- Keeps a carton conveyor from rocking lengthwise on its last stand. One on each side of the bed; 160 a year.
- Datum: the face of the stand's leg, and the floor.
- Lower end: on the leg, a welded steel tube 50 mm wide, free from 125 mm up. The brace's middle stands 18 mm outward of the leg's middle on one side of the bed, with the lug against its outer side, and 8 mm on the other, with the lug against its inner side.
- Upper end: an M8 bolt through a 4 mm lug under the bed's rail, 788 mm out from the leg and 584 mm high. The rail's underside is at 620 mm.
- The bed must come off its stand for transport, so the upper joint has to open.
- Load: someone leaning on the end of the bed with 500 N, taken by one side alone in the worst case.

A strut that is pushed as well as pulled wants a tube. I take 25 × 25 × 2 mm in S235, which welds to the leg and is coated with it.

Setting its foot 190 mm up the leg gives a slope of 26.6°. The lower end is mitred to that angle, so it lies flat on the leg for the weld. Where it stands 18 mm off the leg's middle, it reaches 5.5 mm past the leg's edge; there it is welded on three sides, and its outer wall stays free. At the top a 9 mm cross hole takes the lug's bolt, 36 mm from the tube's end. That end stays about 9 mm under the rail.

The floor holds the leg 620 mm below the rail, and the brace holds it 430 mm below. Leaning with 500 N therefore gives 500 × 620 / 430 / cos 26.6° = 810 N along the tube. Over 880 mm it would buckle at about 40 kN, so strength doesn't choose the size. The three-sided weld is 59 mm long. At 2 mm thick, and with the lug pulling 23 mm off its middle, it sees about 70 N/mm², under a third of the steel's yield. A 25 mm tube is a handy width to weld on a 50 mm leg, and its flat side meets the lug squarely. Sawing and one drilled hole are all the work.

CAD program (OpenSCAD, mm):

```openscad
// Brace. Z runs up along the sloping tube from its mitred end; the origin lies on the leg's face, 190 mm over the floor.

$fn = 96;

CLEAR_8 = 9;  // ISO 273, medium

LEG = 50;
TUBE_T = 2;
STAND_TOP = 620;
BRACE = [LEG / 2, 190, 860];  // start past the middle of the stand's leg, its height there, and the run to the rail's underside
BRACE_SIZE = 25;
BRACE_ANGLE = atan2(STAND_TOP - BRACE[1], BRACE[2]);
BRACE_LENGTH = norm([STAND_TOP - BRACE[1], BRACE[2]]) - 45;
BRACE_BOLT = BRACE_LENGTH - 36;

// EN 10219 hollow section, along Z from 0.
module box_tube(w, h, wall, length) {
    linear_extrude(length)
        difference() {
            offset(r = 2 * wall) square([w - 4 * wall, h - 4 * wall], center = true);
            offset(r = wall) square([w - 4 * wall, h - 4 * wall], center = true);
        }
}

difference() {
    translate([0, 0, -20])
        box_tube(BRACE_SIZE, BRACE_SIZE, TUBE_T, BRACE_LENGTH + 20);

    // mitre against the leg
    rotate([0, -BRACE_ANGLE, 0])
        translate([-BRACE_SIZE, -BRACE_SIZE, -2 * BRACE_SIZE])
            cube(2 * BRACE_SIZE);

    // bolt hole through both walls
    translate([0, 0, BRACE_BOLT])
        rotate([-90, 0, 0])
            cylinder(d = CLEAR_8, h = 2 * BRACE_SIZE, center = true);
}
```
